Two lengthwise girders carry the middle of a cart's lifting deck. Please design one; we need 80 a year.

Datum: the underside of the 10 mm deck plate, at mid-length. The girder stands upright 635 from the deck's centre line and spans between two cross plates whose faces are 3,110 apart. Seven cross ribs, 25 thick and 80 deep, pass through it at a pitch of 300 from the middle. They are welded in, and the deck plate is stitched on top.

Worst load: 88 kN spread over any one metre of its length.

With the deck down, these lie below it:
- a guard, 1,100 to 1,400 from the middle, top at 171;
- a frame member from 1,440 outward, top at 105;
- nothing above 270 elsewhere.

Keep at least 7 clear. There are 25 mm to each side of the centre plane.

Bending is greatest in the middle, where there is also the most room, so the girder has a belly: 250 deep out to 800, then 160 over the guard and 90 over the frame member.

In the middle, 88 kN on one metre gives 57 kN m. A 25 mm plate 250 deep takes that at 220 MPa. At the waist, 1,080 out, up to 29.6 kN m remains, and 160 of depth gives 277 MPa in the plate alone. S235 would yield, so this is S355. The deck plate on top lowers both figures, but would leave S235 too little margin.

Where the lower edge turns inward, at the waist and near the ends, sharp corners would raise the stress in the tension edge. R300 smooths them and still leaves about 10 over guard and frame.

The ribs pass through slots 25.4 wide, cut from above, so the lower edge stays whole. The welded ribs fill them again. One laser-cut outline does it all, with no flange to weld on.

The part in CadQuery (millimetres):

```python
"""Girder, drawn lying flat: x runs along it from mid-length, y = 0 is the deck plate's underside, and one face is z = 0.
Its waists clear the shaft guards, and its ends the cross beams. The ribs fill its slots, which lie about the neutral axis of girder and deck plate together."""

import cadquery as cq

BAND_H = 90
SADDLE_Y = 1700
LAP_PLAY = 0.4
GIRDER_T = 25
GIRDER_BELLY, GIRDER_WAIST, GIRDER_END_Y = (800, 250), (1080, 1250, 160), 1440  # to y, depth; from y, to y, depth
GIRDER_R = 300
DECK_RIB_T = 25
DECK_RIB_H = 80
BAY_RIB_Y = [300 * n for n in range(-3, 4)]
LIFT_WEB_T = 20
PAD_W = 250
LIFT_WEB_Y = [y + s * (PAD_W + LIFT_WEB_T) / 2 for y in (-SADDLE_Y, SADDLE_Y) for s in (-1, 1)]


def grid_outline(*lower):
    """A plate that hangs under the deck plate, y = 0, from the corners of half its lower edge: distance from its middle, depth."""
    half = [(x, -deep) for x, deep in lower] + [(lower[-1][0], 0)]
    return half + [(-x, y) for x, y in reversed(half)]


def laps(places, t, top, bottom):
    """Slots for crossing plates t thick, between two depths."""
    return (
        cq.Workplane("XY")
        .pushPoints([(x, -(top + bottom) / 2) for x in places])
        .rect(t + LAP_PLAY, bottom - top)
        .extrude(GIRDER_T)
    )


start, end, waist = GIRDER_WAIST
rounded = [(start, -waist), (GIRDER_END_Y, -BAND_H)]

result = (
    cq.Workplane("XY")
    .polyline(grid_outline(GIRDER_BELLY, (start, waist), (end, waist), (GIRDER_END_Y, BAND_H), (LIFT_WEB_Y[2] - LIFT_WEB_T / 2, BAND_H)))
    .close()
    .extrude(GIRDER_T)
    .edges("|Z")
    .filter(lambda e: (round(abs(e.Center().x)), round(e.Center().y)) in rounded)
    .fillet(GIRDER_R)
    .cut(laps(BAY_RIB_Y, DECK_RIB_T, 0, DECK_RIB_H))
)
```
